Behind an opening in a robot's front shell, one part must hold lights, windows and sensors in line. Heights are from the floor, x from the centreline. The shell is 3 mm thick, crowned R1000, with its outer face at y = −226. The opening is 204 mm wide at height 990 and 162 mm at 902, with a slit 9.4 mm wide below it, down to 836. A 3 mm window, 9 × 65.2 mm, fills the slit. A 9 mm wide light guide follows the opening's sides and foot. A 3 mm window, 86 × 27 mm, is centred at height 975, with sensors behind it that are 20 mm high and reach up to 40 mm from the centreline. A circuit board with 15 LEDs shines through from behind, on screws at (±55, 930) and (0, 858). Make 150 a year, for a surface that is wiped with disinfectant.

Crowned outside, flat behind and full of pockets, this shape suits printing at 150 a year. It is PETG, printed on its flat back at y = −213, so the visible face needs no supports; that face is then sanded and painted.

A flange laps about 8 mm behind the shell and is the glue face. A tongue 26 mm wide does the same behind the slit's sides, and the slit's window is bonded to it. The tongue starts at height 832, so it also laps the shell by 4 mm below the slit and is glued there. If it started at 838, 2 mm above the slit's foot, nothing would back the gap there and disinfectant could run in under the window. The middle stands forward to the shell's outer face, so the front reads as one surface.

The light guide lies in a channel round that middle. The channel's floor is 2 mm thick, with 5 mm holes for 12 of the LEDs; the other three shine through the tongue. The window's pocket is 86.4 × 27.4 mm, and the opening behind it 80.4 × 20.4 mm, which leaves a ledge of at least 3 mm to bond the window to.

Three pilot holes, 2.3 mm across and 7 mm deep, take tapping screws for the board and stop short of the front.

The model, in CadQuery:

```python
"""Sensor insert. The silver trapezoid. Its flange is bonded behind the shell, and seats light guide, windows, presence sensor, camera and light board."""

import math
import cadquery as cq

WALL = 3  # formed and flat covers, ABS and ASA
PILOT = {2.2: 1.95, 2.9: 2.3}  # for tapping screws in printed plastic
SEAM = 0.4
BOND = 0.1
BODY = (218, 226, 1000, 95)
BODY_Z = 214
BODY_TOP = 990
LIGHT_HEAD, LIGHT_FOOT, LIGHT_Z, LIGHT_W = 102, 81, 902, 9
SLIT_Z = 836
UPPER_WINDOW = (86, 27)
UPPER_WINDOW_Z = 975
INSERT_BACK = -213
LIGHT_BACK = -215
LIGHT_SCREWS = ((-55, 930), (55, 930), (0, 858))
SENSOR_SLOT = (80.4, 20.4)
SIDES = (1, -1)


def corner(form):
    half_w, half_d, crown, radius = form
    return half_w - radius, half_d - crown + math.sqrt((crown - radius) ** 2 - (half_w - radius) ** 2)


def plan(form, inset=0, z=0):
    """The crowned, round-cornered outline of base and body."""
    _, half_d, crown, radius = form
    cx, cy = corner(form)
    start = math.asin(cx / (crown - radius))
    (x0, y0), (x1, y1), (x2, y2) = [
        (cx + (radius - inset) * math.sin(t), cy + (radius - inset) * math.cos(t))
        for t in (start, start / 2 + math.pi / 4, math.pi / 2)
    ]
    return (
        cq.Workplane("XY", origin=(0, 0, z))
        .moveTo(-x0, y0)
        .threePointArc((0, half_d - inset), (x0, y0))
        .threePointArc((x1, y1), (x2, y2))
        .lineTo(x2, -y2)
        .threePointArc((x1, -y1), (x0, -y0))
        .threePointArc((0, inset - half_d), (-x0, -y0))
        .threePointArc((-x1, -y1), (-x2, -y2))
        .lineTo(-x2, y2)
        .threePointArc((-x1, y1), (-x0, y0))
        .close()
    )


def prism(form, inset, z0=BODY_Z, z1=BODY_TOP):
    return plan(form, inset, z0).extrude(z1 - z0)


def trapezoid(inset, y, top=BODY_TOP, radius=5):
    """The outline of the light strip, seen from the front, extruded forward from y."""
    slope = (LIGHT_HEAD - LIGHT_FOOT) / (BODY_TOP - LIGHT_Z)
    low = LIGHT_Z + inset
    foot, head = [LIGHT_FOOT + (z - LIGHT_Z) * slope - inset * math.hypot(1, slope) for z in (low, top)]
    return (
        cq.Workplane("XZ", origin=(0, y, 0))
        .polyline([(-head, top), (-foot, low), (foot, low), (head, top)])
        .close()
        .extrude(20)
        .edges("|Y")
        .edges("<Z")
        .fillet(radius)
    )


LEDS = [(x, LIGHT_Z + LIGHT_W / 2) for x in range(-60, 61, 24)]
LEDS += [(i * round(LIGHT_FOOT - LIGHT_W / 2 + (z - LIGHT_Z) * (LIGHT_HEAD - LIGHT_FOOT) / (BODY_TOP - LIGHT_Z)), z) for i in SIDES for z in (920, 948, 976)]
LEVEL_LEDS = [(0, z) for z in (848, 868, 888)]


def window(x, y, z, width, height, radius):
    """An opening, seen from the front, extruded forward from y."""
    return (
        cq.Workplane("XZ", origin=(x, y, z))
        .rect(width, height)
        .extrude(10)
        .edges("|Y")
        .fillet(radius)
    )


# the tongue laps the shell below the slit too
tongue = cq.Workplane("XY", origin=(0, INSERT_BACK - 20, SLIT_Z - 4)).box(
    26, 20, LIGHT_Z - SLIT_Z, centered=(True, False, False)
)
sensor_slot = cq.Workplane("XZ", origin=(0, 0, UPPER_WINDOW_Z)).rect(*SENSOR_SLOT).extrude(BODY[1])
led_holes = cq.Workplane("XZ").pushPoints(LEDS + LEVEL_LEDS).circle(2.5).extrude(BODY[1])
screw_holes = (
    cq.Workplane("XZ", origin=(0, INSERT_BACK, 0))
    .pushPoints(LIGHT_SCREWS)
    .circle(PILOT[2.9] / 2)
    .extrude(7)
)

holder = (
    trapezoid(-8, INSERT_BACK)
    .union(tongue)
    .intersect(prism(BODY, WALL + BOND, BODY_Z, BODY_TOP + 1))
    .cut(trapezoid(-0.2, LIGHT_BACK, BODY_TOP + 1))
    .union(trapezoid(LIGHT_W + 0.2, INSERT_BACK, radius=2))
    .intersect(prism(BODY, 0, BODY_Z, BODY_TOP + 1))
    .cut(window(0, WALL + 1 - BODY[1], UPPER_WINDOW_Z, UPPER_WINDOW[0] + SEAM, UPPER_WINDOW[1] + SEAM, 2.5))
    .cut(sensor_slot)
    .cut(led_holes)
    .cut(screw_holes)
)

result = holder
```
